Between a robot's elbow and its forearm, this piece carries the forearm's reducer and encloses two gears in grease. Distances run forward from its rear joint face, heights from the roll axis. A 134 mm gear on the axis and an 84 mm pinion 105 mm above it fill 2 to 15 mm; the pinion's hub ends at 27 mm. The reducer's fixed ring, 140 mm across with twelve M6 threads on a 122 mm circle, seats at 43.3 mm, and its 170 mm case turns beyond 66 mm. A 70 mm shaft flange must pass through at assembly. Behind lies the 12.7 mm plate of the pinion's motor, which two M4 screws at ±54 mm, height 84 mm, hold to this piece while the forearm is off. Behind that are six M6 threads, at ±60, ±62 and ±42 mm to the sides and heights of −70, 68 and 150 mm, and two 6 mm dowel holes at ±52 mm, height 105 mm. A gauge that zeroes the roll axis needs a 6 mm pin hole in the left flank, at 50.3 mm and level with the axis. Tilt reaches 820 N m. 150 a year.

One closed shell has to hold grease, gears and a heavily loaded ring. At 150 a year that is a sand casting in A356, with a core for the gear room.

A 12 mm web crosses the case behind the ring. Twelve M6 screws go through it from the gear room, and a 76 mm hole lets the shaft flange pass. The ring sits in a finished 140 mm bore, 21 mm deep. The front ends at 64.3 mm, 2 mm short of the turning case.

Walls round the gears are about 8 mm. Six ears take the M6 screws. Under 820 N m sideways, their worst direction, one sees about 820 × 0.134 / 0.050 m² = 2.2 kN, little for an M6. Two dowels fix the position. M8 ports fill the room at the nose and drain it underneath.

CAD program (build123d, mm):

```python
"""Gear case. X points forward and Z up; the origin is on the elbow's axis, so the rear joint face is at X = 164.7 and the roll axis at Z = 100."""

import functools
import math
from typing import NamedTuple
from build123d import *

FOREARM_RISE = 100  # the roll axis (axis 4) above the elbow's axis
PRESS = 0.03  # off a reamed hole that grips its dowel; as much on one that slides over it
LEAD = 0.8  # lead-in of a milled seat
STOCK = 2.5  # on the machined faces of castings
DRAFT = 1.5
PLATE = {"1/16": 1.52, "3/32": 2.28, "1/8": 3.04, "3/16": 4.76, "3/8": 9.53, "1/2": 12.7, "5/8": 15.88, "3/4": 19.05}
PITCH = {3: 0.5, 4: 0.7, 5: 0.8, 6: 1, 8: 1.25, 10: 1.5, 12: 1.75, 20: 2.5}
CLEARANCE = {3: 3.4, 4: 4.5, 5: 5.5, 6: 6.6, 8: 9, 10: 11, 12: 13.5}
COUNTERBORE = {4: 8, 5: 10, 6: 11, 8: 15, 10: 22, 12: 20}  # that for M10 takes a washer
DRILL_POINT = 140
WAYS = {"+X": (1, 0, 0), "-X": (-1, 0, 0), "+Y": (0, 1, 0), "-Y": (0, -1, 0), "+Z": (0, 0, 1), "-Z": (0, 0, -1)}


class Holes(NamedTuple):
    """Holes that start on the face at level, which looks along way. kind: tap, clear, ream or plain; sink: a counterbore that high above the face; fine: a pitch that isn't the coarse one."""
    kind: str
    size: float
    way: str
    level: float
    spots: list
    depth: float
    through: bool = True
    sink: float = 0
    fine: float = 0

    @property
    def pitch(self):
        return self.fine or PITCH[self.size]


class Seat(NamedTuple):
    """A round recess from mouth to floor, open along way. fit: finished to H7, with a lead-in."""
    d: float
    way: str
    mouth: float
    floor: float
    at: tuple = (0, 0)
    fit: bool = True


class Gear(NamedTuple):
    teeth: int
    z0: float
    z1: float


def ring(pcd, count, start=0.0, at=(0, 0)):
    return [polar(pcd / 2, start + 360 * k / count, at) for k in range(count)]


def polar(r, angle, at=(0, 0)):
    return at[0] + r * math.cos(math.radians(angle)), at[1] + r * math.sin(math.radians(angle))


WAVE = {40: (170, 30, 140, 53, 156, 122), 32: (142, 26, 116, 44, 130, 100), 25: (110, 22, 89, 34, 100, 77)}
WAVE_RING_SPOTS = {size: ring(WAVE[size][5], count, 180 / count) for size, count in ((40, 12), (32, 12), (25, 8))}
WAVE_RING_SCREW = {40: 6, 32: 5, 25: 5}
HOLLOW_FLANGE_D = 70
WRIST_ZERO_PIN = 6
MODULE = 2
ELBOW_FRONT = 152
AXIS_4 = (0, FOREARM_RISE)
GEAR_4, PINION_4 = Gear(65, 167, 180), Gear(40, 167, 180)
MOTOR_4_AT = (0, FOREARM_RISE + MODULE * (GEAR_4.teeth + PINION_4.teeth) / 2)
CASE_R, CASE_EAR_R = 83, 10
CASE_SPOTS = [(60, 30), (62, 168), (42, 250), (-42, 250), (-62, 168), (-60, 30)]
CASE_DRUM, CASE_EARS = (*AXIS_4, CASE_R), [(*spot, CASE_EAR_R) for spot in CASE_SPOTS]
CASE_OUTLINE = [CASE_DRUM, CASE_EARS[0], CASE_DRUM, *CASE_EARS[1:3], (*MOTOR_4_AT, 57), *CASE_EARS[3:5], CASE_DRUM, CASE_EARS[5]]
CASE_DOWEL_SPOTS = [(52, 205), (-52, 205)]
CASE_REAR, CASE_FLANGE, CASE_FRONT, CASE_FLOOR, R4_SEAT, NOSE_FRONT, NOSE_R = ELBOW_FRONT + PLATE["1/2"], 178, 229, 196, 208, 206, 53
GEAR_ROOM_R = 75
CASE_SEATS = [Seat(WAVE[40][2], "+X", CASE_FRONT, R4_SEAT, AXIS_4), Seat(HOLLOW_FLANGE_D + 6, "+X", R4_SEAT, CASE_FLOOR, AXIS_4, False)]
CASE_FLOOR_SEAT = Seat(138, "-X", CASE_FLOOR - STOCK, CASE_FLOOR, AXIS_4, False)
CASE_HOLES = Holes("clear", 6, "+X", CASE_FLANGE - 2, CASE_SPOTS, CASE_FLANGE - 2 - CASE_REAR, sink=40)
CASE_DOWELS = Holes("ream", 6 - PRESS, "-X", CASE_REAR, CASE_DOWEL_SPOTS, 9, False)
R4_RING_HOLES = Holes("clear", WAVE_RING_SCREW[40], "-X", CASE_FLOOR, [(u, v + FOREARM_RISE) for u, v in WAVE_RING_SPOTS[40]], R4_SEAT - CASE_FLOOR)
GREASE_4 = Holes("tap", 8, "+X", NOSE_FRONT - 2, [(0, MOTOR_4_AT[1] + 8)], NOSE_FRONT - 2 - CASE_FLOOR, sink=2)
GREASE_4_OUTLET = Holes("tap", 8, "-Z", FOREARM_RISE - CASE_R, [(187, 0)], 9)  # at the far end of the gear room
PLATE_4_TAPS = Holes("tap", 4, "-X", CASE_REAR, [(-54, 184), (54, 184)], 9, False)  # hold the motor plate on the gear case while the forearm is off
CASE_ZERO = Holes("ream", WRIST_ZERO_PIN, "+Y", CASE_R, [(215, FOREARM_RISE)], 9, False)


def point(axis, level, at=(0, 0)):
    """The point at level along axis; at gives its other two coordinates, in the order X, Y, Z."""
    return Vector({"X": (level, *at), "Y": (at[0], level, at[1]), "Z": (*at, level)}[axis])


def face_at(way, level, at=(0, 0)):
    return Plane(point(way[1], level, at), x_dir=(0, 1, 0) if way[1] == "X" else (1, 0, 0), z_dir=WAYS[way])


def sketch_plane(axis, level):
    return face_at({"X": "+X", "Y": "-Y", "Z": "+Z"}[axis], level)


def tangents(discs, grow=0.0):
    """A band drawn tight round discs (u, v, radius), anticlockwise: for each disc where it runs on and off, the radius and the arc's middle."""
    normals = [math.degrees(math.atan2(b[1] - a[1], b[0] - a[0]) - math.acos((a[2] - b[2]) / math.dist(a[:2], b[:2]))) for a, b in zip(discs, discs[1:] + discs[:1])]
    return [(polar(r + grow, on, (u, v)), polar(r + grow, off, (u, v)), r + grow, polar(r + grow, on + (off - on) % 360 / 2, (u, v)))
            for (u, v, r), on, off in zip(discs, normals[-1:] + normals[:-1], normals)]


def outline(discs, grow=0.0):
    with BuildSketch() as sketch:
        if len(discs) == 1:
            with Locations(discs[0][:2]):
                Circle(discs[0][2] + grow)
        else:
            arcs = tangents(discs, grow)
            with BuildLine():
                for (on, off, _, middle), following in zip(arcs, arcs[1:] + arcs[:1]):
                    ThreePointArc(on, middle, off)
                    Line(off, following[0])
            make_face()
    return sketch.sketch


def prism(discs, axis, start, end, draft=0.0, grow=0.0, mode=Mode.ADD):
    """Extrudes the outline round discs from start to end; it narrows by draft on the way."""
    with BuildPart() as feature:
        with BuildSketch(sketch_plane(axis, start)):
            add(outline(discs, grow))
        if draft:
            with BuildSketch(sketch_plane(axis, end)):
                add(outline(discs, grow - abs(end - start) * math.tan(math.radians(draft))))
            loft(ruled=True)
        else:
            extrude(amount=abs(end - start), dir=point(axis, end - start).normalized())
    return add(feature.part, mode=mode)


def turned(profile, axis="Z", at=(0, 0), mode=Mode.ADD):
    """Revolves the polygon of (radius, level) about axis; a third number rounds that corner."""
    plane = face_at("+" + axis, 0, at)
    with BuildSketch(Plane(plane.origin, x_dir=plane.x_dir, z_dir=-plane.y_dir)) as section_:
        Polygon(*(corner_[:2] for corner_ in profile), align=None)
        for r, level, round_ in (corner_ for corner_ in profile if len(corner_) == 3):
            fillet(section_.vertices().sort_by_distance((r, level))[0], round_)
    return revolve(section_.sketch, Axis(plane.origin, plane.z_dir), mode=mode)


def spindle(profile, axis="Z", at=(0, 0), mode=Mode.ADD):
    """Revolves a line of (radius, level), solid to the axis."""
    return turned([(0, profile[0][1]), *profile, (0, profile[-1][1])], axis, at, mode)


def bore(*seats):
    for seat in seats:
        r, out = seat.d / 2, math.copysign(LEAD, seat.mouth - seat.floor)
        mouth = [(r + LEAD, seat.mouth), (r, seat.mouth - out)] if seat.fit else [(r, seat.mouth)]
        spindle([*mouth, (r, seat.floor)], seat.way[1], seat.at, Mode.SUBTRACT)


def drill_sizes(holes):
    """The drill's diameter and how deep its full diameter goes."""
    if holes.kind == "tap":
        return round(holes.size - holes.pitch + 0.01, 1), holes.depth + (0 if holes.through else 2 * holes.pitch)
    if holes.kind == "ream":
        return round(holes.size - 0.2, 1) if holes.size < 13 else round(holes.size) - 0.5, holes.depth + (0 if holes.through else 1)
    return CLEARANCE[holes.size] if holes.kind == "clear" else holes.size, holes.depth


def drill(*patterns):
    for holes in patterns:
        d, deep = drill_sizes(holes)
        r = max(d, holes.size) / 2
        line = [(COUNTERBORE[holes.size] / 2, holes.sink), (COUNTERBORE[holes.size] / 2, 0), (r, 0)] if holes.sink else [(r, 0)]
        line = [(0, line[0][1]), *line, (r, -holes.depth)]
        if holes.through:
            line.append((0, -holes.depth))
        else:
            line += [(d / 2, -holes.depth), (d / 2, -deep), (0, -deep - d / 2 / math.tan(math.radians(DRILL_POINT / 2)))]
        with BuildPart() as tool:
            turned(line)
        with Locations(*(face_at(holes.way, holes.level, spot) for spot in holes.spots)):
            add(tool.part, mode=Mode.SUBTRACT)


def blend(builder, r):
    """Rounds the seam that the last feature has left."""
    fillet(builder.edges(Select.NEW), r)


def face_off(way, level, discs=None):
    """Mills the stock off down to level: all of it, or what lies within discs."""
    if discs:
        prism(discs, way[1], level, level + int(way[0] + "1") * 2 * STOCK, mode=Mode.SUBTRACT)
    else:
        split(bisect_by=face_at(way, level), keep=Keep.BOTTOM)


def gear_room():
    rear = CASE_REAR - STOCK
    with BuildPart() as room:
        spindle([(GEAR_ROOM_R + 0.5, rear), (GEAR_ROOM_R - 0.5, CASE_FLOOR - STOCK, 3)], "X", AXIS_4)
        spindle([(45.5, rear), (44.5, CASE_FLOOR, 3)], "X", MOTOR_4_AT)
    return room.part


@functools.cache
def gear_case_casting():
    rear = CASE_REAR - STOCK
    with BuildPart() as casting:
        prism(CASE_OUTLINE, "X", rear, CASE_FLANGE, DRAFT, 0.5)
        spindle([(CASE_R, rear), (CASE_R - 1.2, CASE_FRONT - 2), (CASE_R - 4, CASE_FRONT + STOCK)], "X", AXIS_4)
        spindle([(NOSE_R + 1, rear), (NOSE_R, NOSE_FRONT, 5)], "X", MOTOR_4_AT)
        blend(casting, 3)
        for u, v in (CASE_SPOTS[1], CASE_SPOTS[4]):
            prism([(u, v, CASE_EAR_R), (u * 0.7, v - 16, 16)], "X", rear, 212, DRAFT)
        add(gear_room(), mode=Mode.SUBTRACT)
        spindle([(WAVE[40][2] / 2 - STOCK, CASE_FRONT + STOCK), (WAVE[40][2] / 2 - STOCK - 1, R4_SEAT + STOCK, 3)], "X", AXIS_4, Mode.SUBTRACT)
    return casting.part


with BuildPart() as case:
    add(gear_case_casting())
    face_off("-X", CASE_REAR)
    face_off("+X", CASE_FRONT)
    bore(*CASE_SEATS, CASE_FLOOR_SEAT)
    drill(CASE_HOLES, CASE_DOWELS, R4_RING_HOLES, GREASE_4, GREASE_4_OUTLET, PLATE_4_TAPS, CASE_ZERO)

result = case.part
```
